A drone's body is two flat 3 mm plates held 46 mm apart. At four points between them a post must keep that distance and pass on the pull of the battery bay and cargo box that hang below, about 200 N a post in a hard landing. Each plate has a 4.5 mm hole on the post's axis; under the lower plate the screw also passes 4.5 mm of bay flange and rail. A cylinder 20 mm across is free round the axis, and the space is dry. The yearly need is 800.

The post works as a strut when the plates are pressed together and as a tie when the load hangs on it; tightening a screw only clamps the plate to that end. I turn it from 9 mm 6061-T6 bar, 46 mm long, because the faced ends then set the plate gap directly.

Each end has an M4 thread 10 mm deep. Below, an M4 x 16 screw passes 7.5 mm of plate, flange and rail and engages 8.5 mm, so it doesn't bottom. The 200 N load is about 23 MPa on the screw's 8.8 mm² stress area. The two drillings leave over 20 mm of solid bar between them.

Around the thread 2.5 mm of wall remains. A 0.5 mm chamfer takes the burr off each end and leaves a flat 8 mm across, wider than the plate's 4.5 mm hole. Tumbling and black anodising finish it.

The model, in CadQuery:

```python
"""Frame spacer."""

import cadquery as cq

frame_gap = 46
spacer_d, spacer_thread = 9, 10
lead_in = 0.5
PITCH = {2: 0.4, 2.5: 0.45, 3: 0.5, 4: 0.7, 5: 0.8, 6: 1}


def tapped(body, face, d, depth):
    """Blind threads, drilled three pitches deeper."""
    return (
        body.faces(face)
        .workplane()
        .cboreHole(d - PITCH[d], d, depth, depth + 3 * PITCH[d])
    )


spacer = (
    cq.Workplane("XY")
    .circle(spacer_d / 2)
    .extrude(frame_gap)
    .edges("%CIRCLE")
    .chamfer(lead_in)
)
spacer = tapped(spacer, "<Z", 4, spacer_thread)
spacer = tapped(spacer, ">Z", 4, spacer_thread)

result = spacer
```
